This screw drives a gear puller. It runs in a hub tapped M14 x 1.5, 30 mm long, and a mechanic turns it with a 250 mm spanner at up to 40 N m. It pushes with 25 kN.

Its lower end carries a loose point, which stands 8 mm out and has a stem of 8.8 mm diameter reaching 10 mm in. A snap ring of 0.8 mm wire, 9.9 mm across when free, sits 6 mm in, in a groove round the stem that is 1.5 mm wide and 7.2 mm across its floor, and so takes the whole ring when it closes. Behind the stem lies a thrust disc, also 8.8 mm across. Its back is a 118 degree cone that would come to its tip 15.5 mm in, and it must turn with the screw. The point should snap in by hand and pull out with pliers.

Measured from the hub's top face, the point's tip must travel from 75 to 158 mm below, with the hub's thread full throughout. The screw goes in from above, point fitted. Yearly need: 10,000.

At this volume the screw is cold headed from wire and its thread rolled, which wastes little steel. I use 42CrMo4, hardened to about 34 HRC and blackened.

The thread is 142 mm long, which covers the travel with the hub full. Above it a 4 mm neck of 12.2 mm clears the hub's 12.4 mm minor diameter, so the head can come right down. The hexagon is 15 mm across flats and 15 mm tall.

The nose is 11.5 mm, to pass through the hub. Behind the bore it is solid: 25 kN / 104 mm2 = 240 MPa. The thin wall round the bore carries no thrust, because the disc bears on the floor above it.

The bore is 9 mm and ends in the drill's own 118 degree cone, which matches the disc's back and grips it. A recess of 9.8 mm takes the ring. Its side toward the mouth and the mouth itself slope at 30 degrees, so the ring closes both on the way in and under the pliers.

The model, in OpenSCAD:

```openscad
// Forcing screw, head up: z = 0 is the underside of the head, and depths in the bore count from the screw's lower end.

$fn = 96;
eps = 0.01;

THREAD_D = 14;
HEX_AF = 15;  // for a 15 mm spanner or socket
HEX_H = 15;
CROWN_D = 14;
CROWN_ANGLE = 30;
NECK_D = 12.2;
NECK_L = 4;
THREAD_L = 142;
NOSE_D = 11.5;
NOSE_L = 18;
NOSE_CHAMFER = 0.3;
SCREW_L = NECK_L + THREAD_L + NOSE_L;
SEAT_D = 9;
SEAT_DEPTH = 15.5;
DRILL_ANGLE = 118;  // the bore ends in the drill's cone
RAMP = 30;  // of the bore's mouth and recess, so that the point snaps in by hand and pulls out with pliers
SEAT_MOUTH_D = 10.4;
RECESS_D = 9.8;
RECESS_W = 1;
RING_AT = 6;

// A hexagon standing on z = 0, its corners chamfered at the top.
module hexagon(across_flats, height, crown_d) {
    r = crown_d / 2;
    corner = across_flats / sqrt(3) + 0.1;
    drop = (corner - r) * tan(CROWN_ANGLE);
    intersection() {
        cylinder(d = 2 * across_flats / sqrt(3), h = height, $fn = 6);
        rotate_extrude()
            polygon([[0, -eps], [corner, -eps], [corner, height - drop], [r, height], [0, height]]);
    }
}

// The wall of the bore for the centre point, as radius and depth, from its mouth past the ring's recess.
function seat_profile() =
    let (
        bore = SEAT_D / 2,
        mouth = SEAT_MOUTH_D / 2,
        recess = RECESS_D / 2,
        slope = tan(RAMP),
        near = RING_AT - RECESS_W / 2,
        far = RING_AT + RECESS_W / 2
    )
    [
        [mouth, 0],
        [bore, (mouth - bore) / slope],
        [bore, near - (recess - bore) / slope],
        [recess, near],
        [recess, far],
        [bore, far + recess - bore]
    ];

// Radius and depth of the bore's conical floor where it is d across.
function seat_floor(d) = [d / 2, SEAT_DEPTH - d / 2 / tan(DRILL_ANGLE / 2)];

module shank() {
    neck = NECK_D / 2;
    crest = THREAD_D / 2;
    nose = NOSE_D / 2;
    rotate_extrude()
        polygon([
            [0, eps],
            [0, -SCREW_L],
            [nose - NOSE_CHAMFER, -SCREW_L],
            [nose, NOSE_CHAMFER - SCREW_L],
            [nose, NOSE_L - SCREW_L],
            [crest, NOSE_L - SCREW_L + crest - nose],
            [crest, -NECK_L - crest + neck],
            [neck, -NECK_L],
            [neck, eps]
        ]);
}

module seat() {
    translate([0, 0, -SCREW_L])
        rotate_extrude()
            polygon([
                [0, -eps],
                [SEAT_MOUTH_D / 2, -eps],
                each seat_profile(),
                seat_floor(SEAT_D),
                seat_floor(0)
            ]);
}

difference() {
    union() {
        shank();
        hexagon(HEX_AF, HEX_H, CROWN_D);
    }
    seat();
}
```
